- Closes the underside of a classroom robot's controller, carries its circuit board and fixes the case to a pad on the robot's forearm.
- Datum: the pad's face, z = 0, at the case's middle; x lengthwise.
- Cover: clear, smoky, open below, 98 x 54 mm inside with 3 mm corners. This part shows through it.
- Board: 96 x 52 x 1.6, underside at z = 5.2, holes at (±42.5, ±20.5). The cover's posts stand on it there, bored for 2.2 mm screws, 9.5 long, heads 4.2 x 1.8, that come from below.
- Pad: 2.2 mm screws come up through it at (-43, 0) and (12, 0), and reach z = 4.6. Two tapered pegs, 2.9 across at the foot and 1.4 high, stand at (0, ±9).
- Pupils press bricks on the cover with 50 N.
- Make 5,000 a year.

The part shows through a smoky cover, so I mould it in tinted polycarbonate, which also bears knocks. It is a shallow tray, 97.6 x 53.6 mm, with 0.2 mm of play all round. Floor and rim are 1.8 mm thick.

Four posts rise to z = 5.2 under the board's holes. The cover's posts press from above, so the screws clamp the board between them, and brick loads go straight down to the pad. The screw heads sink into counterbores 2.6 mm deep; with heads 1.8 high, nothing touches the pad. The screws then reach 5.3 mm into the cover's posts.

The forearm's screws bite into two slimmer posts. Polycarbonate cracks round a tight thread, so their holes are 1.9 mm for a 2.2 screw. The screw ends stay 0.6 below the board. Two 3 mm holes drop over the pad's pegs and hold the case in place while the screws are found.

CAD program (build123d, mm):

```python
"""Controller base."""

import math
from collections import namedtuple
from build123d import *

Screw = namedtuple("Screw", "d head head_h pilot clear boss well")
SMALL = Screw(2.2, 4.2, 1.8, 1.7, 2.6, 4.6, 5.8)
PC_PILOT = 1.9  # the small screws' pilot in the controller's polycarbonate, which cracks round a tighter one
PAD_SCREWS = [(-43, 0), (12, 0)]
PAD_PEGS, PAD_PEG = [(0, -9), (0, 9)], 3
CASE_L = 102
CASE_W = 58
CASE_R = 5
CASE_WALL = 2
CASE_DRAFT = 1
CASE_SCREWS = [(x, y) for x in (-42.5, 42.5) for y in (-20.5, 20.5)]
BASE_T, BASE_PLAY, CASE_SCREW_Z = 1.8, 0.2, 2.6
BOARD_Z = 5.2


def tan(degrees):
    return math.tan(math.radians(degrees))


def taper(free, root, d, draft=0.6):
    """A boss or a core pin, d across at its free end."""
    way = Vector(root) - Vector(free)
    return Solid.make_cone(d / 2, d / 2 + way.length * tan(draft), way.length, Plane(free, z_dir=way))


inset = CASE_WALL + BASE_PLAY
with BuildPart() as base:
    with BuildSketch():
        RectangleRounded(CASE_L - 2 * inset, CASE_W - 2 * inset, CASE_R - CASE_WALL)
    extrude(amount=BOARD_Z, taper=CASE_DRAFT)
    with BuildSketch(Plane.XY.offset(BOARD_Z)):
        RectangleRounded(CASE_L - 2 * (inset + BASE_T), CASE_W - 2 * (inset + BASE_T), 1.2)
    extrude(amount=BASE_T - BOARD_Z, taper=CASE_DRAFT, mode=Mode.SUBTRACT)
    add([taper((x, y, BOARD_Z), (x, y, 1), SMALL.head + 2.6, 1) for x, y in CASE_SCREWS])
    add([taper((x, y, BOARD_Z), (x, y, 1), SMALL.boss, 1) for x, y in PAD_SCREWS])
    with Locations(*[Pos(x, y, 0) * Rot(180, 0, 0) for x, y in CASE_SCREWS]):
        CounterBoreHole(SMALL.clear / 2, SMALL.head / 2 + 0.3, CASE_SCREW_Z)
    with Locations(*PAD_SCREWS):
        Hole(PC_PILOT / 2)
    with Locations(*PAD_PEGS):
        Hole(PAD_PEG / 2)

result = base.part
```
